A spindle's drawbar draws a small tool holder into its taper by this piece. Take the flat end of the holder's taper as zero, with plus towards the drawbar.

The holder offers a bore of 8.5 H7, 3.5 mm deep, then M8 x 1.25 down to 19 mm. The end face is flat from 9.1 to 12 mm across. On the other side the drawbar's fingers close round a 6 mm neck, which must be clear from +5. They pull under a 9 mm knob whose underside slopes at 15 degrees, with its outer edge at +9.2 and its top at +12. The fingers slide over the knob at every tool change.

The pull is 2 kN, and the piece must bear 5 kN. It has to stay tight at 30,000 rpm, run true, and be replaceable with a spanner when worn. We need 4,000 a year.

The knob must resist wear while the thread stays tough, so the stud is turned from 20MnCr5 and case-hardened only from the knob to the middle of the pilot.

The neck sees 2,000 / 28.3 = 71 MPa, or 177 MPa at 5 kN. Radii of 1.2 mm at its foot and 0.5 mm under the knob ease the corners. A 30 degree lead on the knob guides the fingers.

The collar is 11.5 mm across, inside the 12 mm face, and 3.5 mm high. Its two flats, 10 mm apart, keep the spanner off the neck. A pilot 3 mm long, with 0.02 mm of play, centres the stud and stops short of the bore's floor.

Below it, a 6.3 mm relief gives the threading tool its run-out. Tightened to 12 N m, the M8 thread gives about 7.5 kN of preload, so 5 kN doesn't lift the collar.

The model, in build123d:

```python
"""Pull stud."""

from math import radians, tan
from build123d import *

EDGE, CORNER_R = 0.3, 0.4  # broken and rounded edges
STUD_THREAD = 8
PILOT_D = 8.5
STUD_H = 12
KNOB_D, KNOB_H, KNOB_LEAD, KNOB_LEAD_ANGLE, KNOB_GRIP_ANGLE = 9, 2.8, 1.8, 30, 15
NECK_D, NECK_FOOT_R, NECK_TOP_R = 6, 1.2, 0.5
COLLAR_D, COLLAR_H, STUD_FLATS = 11.5, 3.5, 10
PILOT_L, PILOT_PLAY = 3, 0.02
STUD_RELIEF_D, STUD_RELIEF_L, STUD_SHANK_L = 6.3, 2.8, 16  # tightened to 12 N m, for 7.5 kN of preload


def slope(angle):
    return tan(radians(angle))


CROWN_D = KNOB_D - 2 * KNOB_LEAD * slope(KNOB_LEAD_ANGLE)
KNOB_Z = STUD_H - KNOB_H
NECK_TOP = KNOB_Z - (KNOB_D - NECK_D) / 2 * slope(KNOB_GRIP_ANGLE)
STUD_THREAD_TOP = -PILOT_L - STUD_RELIEF_L
STUD_LEAD = (STUD_THREAD - STUD_RELIEF_D) / 2


def corners(sketch, *places):
    """The corners of a half section that lie at these (radius, z)."""
    return [sketch.vertices().sort_by_distance(place)[0] for place in places]


pilot, relief, thread = (PILOT_D - PILOT_PLAY) / 2, STUD_RELIEF_D / 2, STUD_THREAD / 2
collar, neck, knob = COLLAR_D / 2, NECK_D / 2, KNOB_D / 2
with BuildPart() as stud:
    with BuildSketch(Plane.XZ) as half:
        Polygon(
            # thread, relief and pilot
            (0, -STUD_SHANK_L), (thread, -STUD_SHANK_L), (thread, STUD_THREAD_TOP),
            (relief, STUD_THREAD_TOP + STUD_LEAD), (relief, -PILOT_L), (pilot, -PILOT_L), (pilot, 0),
            # collar, neck and knob
            (collar, 0), (collar, COLLAR_H), (neck, COLLAR_H), (neck, NECK_TOP), (knob, KNOB_Z),
            (knob, STUD_H - KNOB_LEAD), (CROWN_D / 2, STUD_H), (0, STUD_H), align=None)
        chamfer(corners(half, (thread, -STUD_SHANK_L)), STUD_LEAD)
        chamfer(corners(half, (collar, 0), (collar, COLLAR_H), (pilot, -PILOT_L)), EDGE)
        fillet(corners(half, (neck, COLLAR_H)), NECK_FOOT_R)
        fillet(corners(half, (neck, NECK_TOP)), NECK_TOP_R)
        fillet(corners(half, (CROWN_D / 2, STUD_H), (relief, -PILOT_L)), CORNER_R)
    revolve(axis=Axis.Z)
    with PolarLocations(STUD_FLATS / 2, 2, start_angle=90):
        Box(collar, COLLAR_D, COLLAR_H, align=(Align.MIN, Align.CENTER, Align.MIN), mode=Mode.SUBTRACT)

result = stud.part
```
